Design the top member of an equipment cabinet.

- It ties four corner posts together and gives the sheet panels and the roof something to fasten to.
- Datum: cabinet centre line, and the inner face of the front panels.
- Posts: 40 mm square, centred 618 either side, at depths 118 and 626. They end at the frame's underside.
- Panels' inner faces: front at 0, rear at 646, sides at 638 either side.
- Panel holes for M5 screws, 6 mm above the post tops: front at 150, 240 and 580 either side; rear at 80 and 560 either side; one in each side at depth 48.
- Roof sheet, 13 kg, rests 12 mm above the post tops. Its M5 holes are 618 either side, at depths 38 and 538.
- Warm air from a power unit below must not be trapped under a solid deck. The roof sheet is closed; four fans in the rear panels, centred 136 mm below the post tops, blow the air out.
- 20 a year.

Every neighbour meets this piece at its rim, so it can be a frame. I cut it in one piece from 12 mm S235 plate, 1,276 × 646 mm, with a window that leaves a border 55 mm wide. The border covers the 40 mm posts, to which it is welded, and leaves the middle open, so that the plate itself holds no warm air back. The closed roof sheet lies on the frame, though, so the window alone lets none out: the fans in the rear panels do that. The window takes the weight from about 78 kg to 19 kg.

The thickness comes from the screws. The panels' M5 threads go into the plate's edges at half height, 14 mm deep, and 12 mm leaves 3.5 mm of steel on each side of them. That saves twelve separate brackets.

The roof's four M5 threads go right through the border, clear of the posts. The window's corners have a 30 mm radius and the outer ones 6 mm. It is painted together with the welded stand.

CAD program (FreeCAD, mm):

```python
"""Roof frame. x = 0 is the cabinet's centre line, y = 1612 the inner face of the front panels, with y running to the rear, and z = 0 the post tops."""

import FreeCAD as App
import Part
from FreeCAD import Vector

X, Y, Z = Vector(1, 0, 0), Vector(0, 1, 0), Vector(0, 0, 1)
BOTH = (-1, 1)


def grid(xs, ys):
    return [(x, y) for x in xs for y in ys]


def pair(half, middle=0):
    return middle - half, middle + half


def block(xs, ys, zs, radius):
    """A block between the given limits, its upright edges rounded."""
    height = zs[1] - zs[0]
    box = Part.makeBox(xs[1] - xs[0], ys[1] - ys[0], height, Vector(xs[0], ys[0], zs[0]))
    return box.makeFillet(radius, [e for e in box.Edges if e.BoundBox.ZLength > height / 2])


def drill(shape, d, points, depth, way):
    """Holes from points along way."""
    # each drill starts 1 mm outside the face
    return shape.cut([Part.makeCylinder(d / 2, depth + 1, Vector(*p) - way, way) for p in points])


STAND_HALF = 640
STAND_Y = (1610, 2260)
SHEET = 2
INNER_HALF, INNER_Y = STAND_HALF - SHEET, (STAND_Y[0] + SHEET, STAND_Y[1] - SHEET)
ROOF_THICK = 12
FRONT_XS, CENTRE_XS, RETURN_SCREW_Y = (240, 580), pair(150), 1660
REAR_PANELS, REAR_XS = pair(STAND_HALF / 2), pair(240)
ROOF_SCREWS = grid(pair(INNER_HALF - 20), (1650, 2150))


def storey(thick):
    """A plate that fills the stand's plan, tapped in its edges for the panels."""
    plate = block(pair(INNER_HALF), INNER_Y, (0, thick), 6)
    z = thick / 2
    plate = drill(plate, 5, [(x, INNER_Y[0], z) for x in (*CENTRE_XS, *FRONT_XS, *[-x for x in FRONT_XS])], 14, Y)
    plate = drill(plate, 5, [(middle + x, INNER_Y[1], z) for middle, x in grid(REAR_PANELS, REAR_XS)], 14, -Y)
    for side in BOTH:
        plate = drill(plate, 5, [(side * INNER_HALF, RETURN_SCREW_Y, z)], 14, X * -side)
    return plate


frame = storey(ROOF_THICK)
frame = frame.cut(block(pair(INNER_HALF - 55), (INNER_Y[0] + 55, INNER_Y[1] - 55), (-1, ROOF_THICK + 1), 30))
frame = drill(frame, 5, [(x, y, ROOF_THICK) for x, y in ROOF_SCREWS], ROOF_THICK + 1, -Z)

result = frame
Part.show(result)
```
